The amplifier for our roughness pickup works with a weak 10 kHz signal, on a circuit board that also feeds a display and a motor. It needs a conducting cover that keeps their interference out.

The board has a ground track for it, 34 x 17 mm over its outside, to which it will be soldered. Take the middle of that track, on the board's surface, as datum. A flat steel plate lies 2.38 mm above the board and must not be touched. Along one of the long sides the display's ribbon passes, with its edge 9 mm from the middle, so nothing may stick out there. The components underneath want as much height as can be had.

There is no load on the cover beyond handling. The instrument is portable, runs on a battery and is built 1,500 times a year, with one cover each.

The cover must conduct, take solder and waste little height. Nickel silver solders without plating, and 0.3 mm sheet is stiff enough for a box this small. Laser cutting needs no blanking die, and four bends finish the part.

It is 34 x 17 mm outside, to match the track, and 2 mm high. That leaves 0.38 mm to the steel plate above and 1.7 mm inside for components.

The four walls fold straight down and stand on the track with their edges. There are no outward feet, since the ribbon passes only 0.5 mm from one long side.

Each wall stops 1 mm short of the corner, so that all four can be folded without meeting. The slits left at the corners are about 1 mm wide, which doesn't matter at 10 kHz. The bends have an inside radius of 0.3 mm, equal to the sheet's thickness.

CAD program (build123d, mm):

```python
"""Shield can."""

from build123d import *

CAN_L = 34
CAN_W = 17
CAN_H = 2
CAN_T = 0.3
CAN_CORNER = 1
CUT = Mode.SUBTRACT

with BuildPart() as can:
    for plane, across, along in ((Plane.XZ, CAN_L, CAN_W), (Plane.YZ, CAN_W, CAN_L)):
        with BuildSketch(plane):
            RectangleRounded(across, 2 * CAN_H, 2 * CAN_T)
            RectangleRounded(across - 2 * CAN_T, 2 * (CAN_H - CAN_T), CAN_T, mode=CUT)
            Rectangle(across, CAN_H, align=(Align.CENTER, Align.MAX), mode=CUT)
        extrude(amount=along / 2 - CAN_CORNER, both=True)

result = can.part
```
